- Thickens the foot of a scissor lift's arm, so that its pivot has room for a second bush.
- Arm: 25.4 mm plate in weldable structural steel, bored 44 mm for a bush; its rounded end has a 38 mm radius about the bore.
- Second bush: 40 x 44 x 25 mm, pressed in, in line with the first. A 40 mm pin passes both.
- The pin's lugs stand 52.8 mm apart. Arm and boss together must turn freely between them.
- Load: 122 kN on the foot with the lift at its lowest, shared by both bushes; slow swinging.
- Yearly need: 240.

This is a ring, so it is turned and bored from bar. S355 welds well to the arm and is strong enough for a pressed seat.

The length is 25.4 mm. It holds the whole 25 mm bush, and with the arm makes 50.8 mm, leaving 2 mm between the lugs. The bore is 44 mm, like the arm's.

The outside is 68 mm. That gives a 12 mm wall round the bush and leaves 4 mm of the arm's rounded end showing all round, enough for a fillet weld. Half the load, 61 kN, goes through that weld: over 214 mm of length and a 2.8 mm throat it is 102 N/mm² in shear, with 76 N/mm² of bending on top, so the weld must run unbroken.

All edges have 1 mm chamfers, which also lead the bush in. The boss is welded on over a mandrel through the arm's bore, to keep the two seats in line, and the bore is masked for painting. The weld's shrinkage can still draw the seats in by some hundredths of a millimetre, as much as a pressed bush's H7 seat allows in all. So arm and boss are first bored to 43.5 mm, and both seats are finished to 44 mm H7 in one setting after welding.

CAD program (FreeCAD, mm):

```python
"""Arm boss."""

import FreeCAD as App
import Part
from FreeCAD import Vector

T25 = 25.4
BUSH_D = 44
BOSS_D = 68


def ring(outside, bore, length, lead_in=0):
    hoop = Part.makeCylinder(outside / 2, length)
    hoop = hoop.cut(Part.makeCylinder(bore / 2, length + 2, Vector(0, 0, -1)))
    if lead_in:
        rims = [e for e in hoop.Edges if isinstance(e.Curve, Part.Circle)]
        hoop = hoop.makeChamfer(lead_in, rims)
    return hoop


result = ring(BOSS_D, BUSH_D, T25, 1)
Part.show(result)
```
